Needed: a holder for a pointer on the fixed base of a robot. The operator reads the pointer against a mark on the turning part to see that the axis is near zero.

The pointer is a plain steel pin, Ø10 × 40, standing upright. Its centre is 116 mm from the turning axis and its tip 194 mm above the floor. A ring of radius 106 mm turns beside it, and a lug passes from height 196 upward.

The base offers a flat vertical face 100 mm from the axis, between heights 126 and 165. Below it the base's round wall stands out by up to 7.8 mm, which leaves a level ledge at height 126. It has two M8 threads, 12 deep, 50 mm apart at height 146, and a Ø6 pin midway that stands out 8 mm. The pointer must survive a knock from a hand or tool and stay upright. Dry indoor use near welding. Yearly need: 300.

A pin whose tip is at 194 and which is 40 long has its foot at height 154. I end the block at 164, so the pin sits in a reamed hole 10 mm deep, one diameter, and is pressed in.

The block is milled all over from bright mild steel flat bar, 40 × 25, to 76 wide, 37 high and 24 thick. The thickness follows from the pin: its hole reaches 121 mm from the axis, and the block's face at 124 leaves 3 mm outside it. The M8 screws lie 25 mm to each side, clear of the hole, with heads sunk 12 mm into the face.

The hole for the Ø6 locating pin tops out at height 149, so 5 mm of steel stays between it and the pointer's hole. Corners are rounded to 3 mm for the paint and for hands.

The block's lower edge is at height 127, 1 mm above the base's ledge. The Ø6 pin already sets the block's height, so an edge at 126, right on the ledge, would leave no gap for tolerances or paint, and the block might not go on.

CAD program (CadQuery, mm):

```python
"""Low block."""

import cadquery as cq

CLEAR = {3: 3.4, 4: 4.5, 5: 5.5, 6: 6.6, 8: 9, 10: 11}
DOWEL_L = {4: 12, 6: 16, 8: 24, 10: 20}  # half of it in each piece
BLOCK_SEAT, BLOCK_FACE, BLOCK_W, BLOCK_Z = 100, 124, 76, (127, 164)  # the lower edge clears the base's ledge by 1
BLOCK_HOLES = [(-25, 146), (25, 146)]
BLOCK_DOWEL, BLOCK_DOWEL_D = (0, 146), 6

BLOCK_SINK = BLOCK_SEAT + 12

POINTER_AT = (0, BLOCK_FACE - 8)

seat = cq.Workplane("XZ", origin=(0, BLOCK_SEAT, 0))
face = cq.Workplane("XZ", origin=(0, BLOCK_FACE, 0))
top = cq.Workplane("XY", origin=(0, 0, BLOCK_Z[1]))

block = (
    face.center(0, sum(BLOCK_Z) / 2)
    .rect(BLOCK_W, BLOCK_Z[1] - BLOCK_Z[0])
    .extrude(BLOCK_FACE - BLOCK_SEAT)
    .edges("|Y")
    .fillet(3)
    .copyWorkplane(face)
    .pushPoints(BLOCK_HOLES)
    .circle(CLEAR[8] / 2)
    .cutBlind(BLOCK_FACE - BLOCK_SEAT)
    .copyWorkplane(face)
    .pushPoints(BLOCK_HOLES)
    .circle(14 / 2)
    .cutBlind(BLOCK_FACE - BLOCK_SINK)
    .copyWorkplane(seat)
    .pushPoints([BLOCK_DOWEL])
    .hole(BLOCK_DOWEL_D, DOWEL_L[BLOCK_DOWEL_D] / 2 + 1)
    .copyWorkplane(top)
    .pushPoints([POINTER_AT])
    .hole(10, 10)
)

result = block
```
